- Closes the top of a robot's electronics body, directly under an 8 mm deck. Keep out dust and splashes.
- Body edges below: 320 × 240 mm outside, pressing up into a foam strip on the lid's rim.
- All positions from the middle, along × across, in mm.
- Bearing housings at (±100, 0): a 51.7 mm spigot passes up; a 78 mm flange presses from below, with four M5 screws on a 68 mm circle, at 45° to the body's sides. A ring seal, 52 mm inside with 2.5 mm cord, lies round each spigot between flange and deck.
- Posts with M5 screws at (±80, ±101).
- Cable grommets, 20 mm, at (-18, 78) and (22, 94).
- Service holes, 14 mm, at (±89, -86) and (±111, -86).
- Earth screw M4 at (46, -88), its nut and lead under the lid.
- A motor swings 1 mm above the top face at its lowest, near the rear left edge.
- Deck, housings and posts clamp it; it carries no bending load.
- 100 a year.

The deck does the carrying, so this is only a flat cover: DC01 sheet, laser-cut to 320 × 240 mm, with no folds, and so nothing stands up toward the motor.

Thickness comes from the ring seals. The lid fills the space between housing flange and deck, so its 2 mm, with some 0.07 mm of paint on the top face, squeezes the 2.5 mm cord by 17 %. The 58.5 mm holes round the spigots then serve as the seals' grooves, with 3.4 mm of radial room for the cord to spread, and no groove has to be machined. The rings close only the spigots' holes, so the lid is bedded against the deck in sealant; otherwise splashes that creep in between the two would reach the screw holes.

The remaining holes are plain clearance: 5.5 mm for the M5 screws, 4.5 for the earth screw, and full size for grommets and service plugs. All are cut in the same pass, so they stay in line with the deck. The rim is flat all round for the foam strip. Its edge is broken on both faces, since hands meet it, and powder paint keeps off rust. Three places on the underside, which stays dry, are masked before painting: 80 mm across round each housing's hole, where more paint would cut the seals' squeeze to 14 %, and 12 mm across round the earth screw, whose nut would make no sure contact through paint.

The model, in FreeCAD, with the broken edge, the sealant and the masked places as comments:

```python
"""Lid."""

import math
import FreeCAD as App
import Part
from FreeCAD import Vector

Z = Vector(0, 0, 1)
BOTH = (-1, 1)
CLEAR = {3: 3.4, 4: 4.5, 5: 5.5, 6: 6.6, 8: 9}  # ISO 273, medium
BODY_L = 320
BODY_W = 240
SHEET = 2
POSTS = [(i * 80, j * 101) for i in BOTH for j in BOTH]
GROMMETS, GROMMET_D = [(-18, 78), (22, 94)], 20
BOND_SCREW = (46, -88)
BOGIE_X = 100
LEG_SCREW_X, LEG_SCREW_Y = 11, 86
DECK_PLUG_D, DECK_PLUGS = 14, [(i * BOGIE_X + k * LEG_SCREW_X, -LEG_SCREW_Y) for i in BOTH for k in BOTH]  # service holes: screws from above the deck come out downward through deck and lid
CUP_CIRCLE = 68
LID_HOLE_D = 58.5


def ring_of(d, count=4, start=45, centre=(0, 0)):
    return [(centre[0] + d / 2 * math.cos(a), centre[1] + d / 2 * math.sin(a)) for a in (math.radians(start + k * 360 / count) for k in range(count))]


def level(points, z):
    return [Vector(x, y, z) for x, y in points]


def slab(w, h, r, z0, z1):
    box = Part.makeBox(w, h, z1 - z0, Vector(-w / 2, -h / 2, z0))
    corners = [e for e in box.Edges if e.BoundBox.ZLength > (z1 - z0) / 2]
    return box.makeFillet(r, corners)


def drilled(shape, points, out, d, depth):
    """Holes that open toward out."""
    return shape.cut([Part.makeCylinder(d / 2, depth, p, out * -1) for p in points])


CUP_SCREWS = [p for i in BOTH for p in ring_of(CUP_CIRCLE, centre=(i * BOGIE_X, 0))]
SWIVELS = [(i * BOGIE_X, 0) for i in BOTH]

# Outer edge broken on both faces before painting
# Powder paint, with the underside masked 80 across round each housing's hole and 12 across round the earth screw
# Bedded against the deck in sealant
part = slab(BODY_L, BODY_W, 1, 0, SHEET)
part = drilled(part, level(SWIVELS, SHEET), Z, LID_HOLE_D, SHEET)
part = drilled(part, level(CUP_SCREWS + POSTS, SHEET), Z, CLEAR[5], SHEET)
part = drilled(part, level(GROMMETS, SHEET), Z, GROMMET_D, SHEET)
part = drilled(part, level(DECK_PLUGS, SHEET), Z, DECK_PLUG_D, SHEET)
part = drilled(part, level([BOND_SCREW], SHEET), Z, CLEAR[4], SHEET)

result = part
Part.show(result)
```
